The latch housing of a server drive tray needs a lid that also lets in the drive's cooling air. Datum: bay floor under the tray's front edge, y rearwards, z up.

- Housing: top at z = 9.3, 33.4 mm wide, front at y = -21.6, with its front left corner cut off by 2.9 mm. Inner side walls at x = ±15.1, with windows from y = -15.65 to -12.65 whose top edges are at z = 4.
- Keep down, with slight play: a sliding hook (top z = 7.9, y = -11.7 to -8.5), its spring (top z = 6.7, same centre line), the handle's spring (centre line x = -5.3, y = -18 to -13.05, top z = 6.9) and a 2 mm pin at (-11, -18.3), top z = 8.5.
- Two stacked light pipes have spacer blocks at y = -20.4 to -19.2, x = 10.5 to 14.4, z = 1.5 to 6.5. Stop them moving rearwards.
- Air: 0.50 l/s from the front, for at most 50 Pa.
- Highest point z = 15.8. Fitted once, without tools. V-0 plastic, 30,000 a year.

Three slots, each 8.2 x 3 mm, open the front. They narrow slightly with draft to about 71 mm² in all. At 0.50 l/s the air moves at 7.0 m/s, which costs roughly 1.5 × ½ × 1.2 × 7.0² = 44 Pa. Behind them the cap is an open well with its floor at z = 10.4, so the air runs straight on to the drive.

PC-ABS V0 suits the snap legs. They are 1.15 mm thick at the root and 5.3 mm long to the catch. Flexing 0.45 mm strains them 1.5 × 1.15 × 0.45 / 5.3² = 2.8%, once. The catches slope by 0.1 mm and draw the cap down.

Underneath, keys end 0.2 mm above the hook, a rib 0.2 mm above its spring, another 0.4 mm above the handle's spring and a peg 0.2 mm above the pin. A post stands 0.2 mm behind the light pipes' blocks. Keys and post have lead-ins.

The top is at z = 14.9, with side pads to 15.3. The mould needs slides for the vents, side grooves and barbs.

The part in CadQuery (millimetres):

```python
"""Vent cap."""

import math
import cadquery as cq

DRAFT = 0.5
SHIELD_T = 0.5
SHIELD_FRONT = (-18.4, -20)
LATCH_HALF = 16.7
LATCH_FRONT = -21.6
LATCH_CORNER = 2.9
BODY_H, FLOOR_Z, ROOM_X, ROOM_Y = 9.3, 1.5, 15.1, (-20.4, -2.3)
MOUTH_TOP = 7.3
CAP_TOP, CAP_REAR, CAP_FLOOR, ROOF_REAR, WELL_X = 14.9, -7.8, 10.4, -16.3, 14
VENT_HALF, VENT_Z, VENT_RIB = 13.3, (10.4, 13.4), 1
GROOVE_Z, GROOVE_DEEP = (11, 12.2), 1.5
SNAP_Y, SNAP_Z, BARB, BARB_SLOPE = (-15.5, -12.8), 4, 0.45, 0.1
CAP_KEYS = [(-15.3, 2), (-7.5, 1), (2.5, 1), (14.2, 1.5)]  # x, width
PIVOT, PIN_D, PIN_L, SWING = (-11, -18.3), 2, 8, 16
TAIL_L = 8.5
LUG_REAR = 5.25
TRACK_Y = (-11.85, -8.35)
HOOK_Z = 5.2
HOOK_TOP = 7.9
HOOK_Y = sum(TRACK_Y) / 2
HOOK_STROKE = TAIL_L * math.sin(math.radians(SWING))
SPRING_X = (-5.5, 3.5)
SPRING_D = 3
OPENER_X = 5.7
OPENER_Y = (0.3, LUG_REAR)
PIPE_PITCH = 2.5
PIPE_Z = [FLOOR_Z + PIPE_PITCH * (k + 0.5) for k in (0, 1)]
PIPE_LUG_X, PIPE_LUG_L = 10.5, 1.2


def about(middle, size):
    return middle - size / 2, middle + size / 2


def block(x, y, z, taper=0):
    """A rib, or a pocket, that narrows by its draft from z[0] to z[1]."""
    return (
        cq.Workplane("XY", origin=(sum(x) / 2, sum(y) / 2, z[0]))
        .rect(x[1] - x[0], y[1] - y[0])
        .extrude(z[1] - z[0], taper=taper)
    )


def latch_plan(rear):
    return (
        cq.Sketch()
        .polygon([(-LATCH_HALF, rear), (-LATCH_HALF, LATCH_FRONT + LATCH_CORNER), (LATCH_CORNER - LATCH_HALF, LATCH_FRONT),
                  (LATCH_HALF, LATCH_FRONT), (LATCH_HALF, rear), (-LATCH_HALF, rear)])
        .vertices("not >Y")
        .fillet(1.2)
    )


vent_w = (2 * VENT_HALF - 2 * VENT_RIB) / 3
leg = ROOM_X - 0.05

cap = (
    cq.Workplane("XY", origin=(0, 0, BODY_H))
    .placeSketch(latch_plan(CAP_REAR))
    .extrude(CAP_TOP - BODY_H, taper=DRAFT)
    .faces(">Z")
    .edges("not >Y")
    .fillet(0.6)
)
cap = cap.cut(block((-WELL_X, WELL_X), (ROOF_REAR, 0), (CAP_FLOOR, CAP_TOP), -DRAFT))

vent_plan = (
    cq.Sketch()
    .rarray(vent_w + VENT_RIB, 1, 3, 1)
    .rect(vent_w, VENT_Z[1] - VENT_Z[0])
    .reset()
    .vertices()
    .fillet(0.3)
)
vents = (
    cq.Workplane("XZ", origin=(0, LATCH_FRONT, sum(VENT_Z) / 2))
    .placeSketch(vent_plan)
    .extrude(LATCH_FRONT - ROOF_REAR - 0.1, taper=DRAFT)
)
cap = cap.cut(vents)

for s, front in zip((-1, 1), SHIELD_FRONT):
    # Guide pad and side groove
    pad = (
        cq.Workplane("YZ", origin=(s * 15.15 - 0.85, 0, 0))
        .polyline([(ROOF_REAR - 0.2, CAP_TOP), (CAP_REAR - 0.7, CAP_TOP), (CAP_REAR - 3.5, CAP_TOP + 0.4), (ROOF_REAR - 0.2, CAP_TOP + 0.4)])
        .close()
        .extrude(2 * 0.85)
    )
    groove_y = (front + 0.1, CAP_REAR - 1)
    groove = (
        cq.Workplane("XY")
        .box(2 * GROOVE_DEEP, groove_y[1] - groove_y[0], GROOVE_Z[1] - GROOVE_Z[0])
        .edges("|X")
        .fillet(0.5)
        .translate((s * LATCH_HALF, sum(groove_y) / 2, sum(GROOVE_Z) / 2))
    )
    # Snap leg, whose sloping catch draws the cap down
    catch = SNAP_Z - BARB_SLOPE
    snap = (
        cq.Workplane("XZ", origin=(0, SNAP_Y[1], 0))
        .polyline([(s * x, z) for x, z in [(leg - 1.15, BODY_H), (leg - 0.95, catch - 1.3), (leg - 0.1, catch - 1.3), (ROOM_X + BARB, catch - 0.3),
                                           (ROOM_X + BARB, catch), (leg, SNAP_Z), (leg, BODY_H)]])
        .close()
        .extrude(SNAP_Y[1] - SNAP_Y[0])
    )
    cap = cap.union(pad).cut(groove).union(snap)

# Underneath: keys that keep the hook down and pass a push on the cap to the body, and a post that locks the light pipes, all with lead-ins
for x, width in CAP_KEYS:
    key = block(about(x, width), (TRACK_Y[0] + 0.1, TRACK_Y[1] - 0.1), (BODY_H, HOOK_TOP + 0.2), DRAFT)
    cap = cap.union(key.faces("<Z").edges("<Y or >Y").chamfer(0.3))
post_y = ROOM_Y[0] + PIPE_LUG_L + 0.2
post = block((PIPE_LUG_X - 0.1, PIPE_LUG_X + 1), (post_y, post_y + 1.5), (BODY_H, PIPE_Z[0] - 0.7), DRAFT)
cap = cap.union(post.faces("<Z").edges("<Y").chamfer(0.7))

# Ribs over the two springs, and a peg that shuts the pin in
cap = cap.union(block((SPRING_X[0] + HOOK_STROKE + 0.6, SPRING_X[1] - 0.3), about(HOOK_Y, 1.2), (BODY_H, HOOK_Z + SPRING_D / 2 + 0.2), DRAFT))
cap = cap.union(block(about(PIVOT[0] + OPENER_X, 1.2), (PIVOT[1] - 1, PIVOT[1] + OPENER_Y[1] - 0.3), (BODY_H, MOUTH_TOP), DRAFT))
peg = (
    cq.Workplane("XY", origin=(*PIVOT, SHIELD_T + PIN_L + 0.2))
    .circle(PIN_D / 2 - 0.2)
    .extrude(BODY_H - SHIELD_T - PIN_L - 0.2)
)
cap = cap.union(peg)

result = cap
```
